Design the bearing housing that sits in the end of a 120 mm high, 80 mm wide steel tube, to carry the elbow of a manipulator arm. The tube's end is hollowed to a 50 mm radius about the elbow's axis, and the housing is welded into this hollow. Heights count from the tube's underside. The spindle brings two tapered bearings 32009, 45 x 75 x 20 with cups 15.5 mm wide; the cups' backs face each other at 24 and 82 mm, with a loose spacer tube of 74.8 mm between them. A 55 x 72 x 8 lip seal closes the bottom. On top sits a cap with a 75.4 mm plug, 5 mm deep, and two M5 screws on an 87 mm circle. A 10 mm brake carrier with a 90.4 mm hole lies against the tube's underside. The elbow carries 1.0 kN m and hangs 1.0 kN on the bearings. Grease must be renewable. Sixty a year.

The bearings' pressure centres lie about 16 mm outward of the cups' backs, 90 mm apart, so 1.0 kN m loads each with about 11 kN sideways, and their seats must line up although welding the housing into the tube pulls it. I therefore leave the bore open to the top: both cups go in from there, and one pass bores both seats to 74.97 mm, a 0.03 mm press. Between and above the seats the bore widens to 75.6 mm, so the lower cup is tight only while it passes the upper seat and enters its own.

The hanging weight passes through the spacer to the lower cup, which rests on the step down to the 72 mm seal bore. S355 hollow bar, turned to 100 mm, leaves a 12 mm wall that takes the cap's M5 threads. The housing stands 120 mm high in the tube and ends below in a 90 mm spigot, 10 mm long, that centres the brake carrier. A tapped M6 hole for a grease nipple enters just above the upper bearing.

The model, in OpenSCAD:

```openscad
/*
Elbow housing. Z counts from the spigot's lower end, 10 mm below the tube's underside; X points out of the tube's end.
*/

$fn = 192;
eps = 0.01;

PITCH = 0.8; // M5
CUP_FIT = 0.03; // the cups of the tapered bearings are pressed; the cones turn with the load, and slide on their spindles
LINK_Z = 2380;
LINK_H = 120;
LINK_TOP = LINK_Z + LINK_H;
CARRIER_T = 10;
SMALL = [45, 75, 20, 15.5, 1];
HUB_D = 100;
HUB_SPIGOT = 90;
HUB_Z = LINK_Z - CARRIER_T;
SEATS_2 = [LINK_Z + 24, LINK_Z + 82];
DUST_CAP_PCD = 87;
LOW_SEAL = [55, 72, 8];
HUB_RELIEF = 75.6;
NIPPLE_A = 45;
NIPPLE_H = 106;

low = SEATS_2[0] - HUB_Z;
high = SEATS_2[1] - HUB_Z;
top = LINK_TOP - HUB_Z;
seat = SMALL[1] - CUP_FIT;

edge = 0.5; // chamfers outside
lead = 0.3; // lead-ins inside

// A threaded hole going down from the origin, with its tap drill below.
module blind_thread(d, pitch, depth) {
    translate([0, 0, -depth])
        cylinder(d = d, h = depth + eps);
    translate([0, 0, -depth - 3 * pitch])
        cylinder(d = d - pitch, h = depth + 3 * pitch);
}

// both cups go in from above, so their seats are bored in one pass after welding
module body() {
    seal_top = low - SMALL[3];
    rotate_extrude()
        polygon([
            // outside, upwards
            [HUB_SPIGOT / 2 - edge, 0],
            [HUB_SPIGOT / 2, edge],
            [HUB_SPIGOT / 2, CARRIER_T],
            [HUB_D / 2 - edge, CARRIER_T],
            [HUB_D / 2, CARRIER_T + edge],
            [HUB_D / 2, top - edge],
            [HUB_D / 2 - edge, top],
            // inside, downwards
            [HUB_RELIEF / 2, top],
            [HUB_RELIEF / 2, high + SMALL[2]],
            [seat / 2, high + SMALL[3]],
            [seat / 2, high],
            [HUB_RELIEF / 2, high],
            [HUB_RELIEF / 2, low],
            [seat / 2, low],
            [seat / 2, seal_top],
            [LOW_SEAL[1] / 2 + lead, seal_top],
            [LOW_SEAL[1] / 2, seal_top - lead],
            [LOW_SEAL[1] / 2, lead],
            [LOW_SEAL[1] / 2 + lead, 0]
        ]);
}

module hub() {
    difference() {
        body();

        // grease nipple
        rotate([0, 0, NIPPLE_A])
            translate([HUB_D / 2 - 15, 0, CARRIER_T + NIPPLE_H])
                rotate([0, 90, 0])
                    cylinder(d = 6, h = 15 + eps);

        // dust cap screws
        for (a = [90, 270])
            rotate([0, 0, a])
                translate([DUST_CAP_PCD / 2, 0, top])
                    blind_thread(5, PITCH, 10);
    }
}

hub();
```
